Behind each leg of a worn frame, a bar runs side to side and carries a leg cuff at its inner end. Take that inner end as datum. The cuff's hanger plugs into it with a 12.8 mm square spigot, 20 mm long, which is bonded in and held by an M4 screw 10 mm from the end.

Further out, a clamp 30 mm long grips the bar in channels 15.1 mm wide. Depending on the cuff, its middle sits 98 to 122 mm from the datum, and it should be able to move at least 8 mm further out. The worst load is 217 N across the bar, 12 mm inboard of the datum, with the clamp's middle at 105 mm. Keep it light. Twelve a year; the outer end gets a standard plug.

The spigot and the clamp call for a square tube of 15 mm outside and 13 mm inside, which is stock 15 × 15 × 1. A square also can't turn in the clamp, as a round tube could.

The bending at the clamp is 217 N × 117 mm = 25 N m. The tube has 245 mm³, so the stress is 103 MPa, well under the 240 of 6061-T6. A solid bar would weigh four times as much for strength that isn't needed.

The length is 146 mm. With the clamp's middle at 122 mm its outer edge is at 137, which leaves 9 mm to move outward. The only machining is the saw cut and one 4.5 mm hole through one wall, 10 mm from the inner end, for the M4 screw. The tube is anodised against sweat.

The model, in build123d:

```python
"""Cross bar."""

import math
from build123d import *

CLEAR = {3: 3.4, 4: 4.5, 5: 5.5, 6: 6.6}
DRILL_POINT = 140
BAR = 15
BAR_WALL = 1
BAR_L = 170
SPIGOT_SCREW_AT = 10
HANGER_W = 24
CROSS_BAR_L = BAR_L - HANGER_W


def face_at(origin, outward, x=(1, 0, 0)):
    return Plane(origin, x_dir=x, z_dir=outward)


def hole(face, spots, d, depth, lead_in=0, point=False):
    """Holes into a face, with a chamfered mouth or a drill's point."""
    down = (Align.CENTER, Align.CENTER, Align.MAX)
    with Locations(*[face.location * Pos(*spot) for spot in spots]):
        Cylinder(d / 2, depth, align=down, mode=Mode.SUBTRACT)
        if lead_in:
            Cone(d / 2, d / 2 + lead_in, lead_in, align=down, mode=Mode.SUBTRACT)
        if point:
            with Locations((0, 0, -depth)):
                Cone(0, d / 2, d / 2 / math.tan(math.radians(DRILL_POINT / 2)), align=down, mode=Mode.SUBTRACT)


def square_tube(length):
    with BuildPart() as part:
        with BuildSketch():
            Rectangle(BAR, BAR)
            Rectangle(BAR - 2 * BAR_WALL, BAR - 2 * BAR_WALL, mode=Mode.SUBTRACT)
        extrude(amount=length)
    return part.part


with BuildPart() as part:
    add(square_tube(CROSS_BAR_L))
    hole(face_at((0, BAR / 2, 0), (0, 1, 0)), [(0, -SPIGOT_SCREW_AT)], CLEAR[4], BAR_WALL)

result = part.part
```
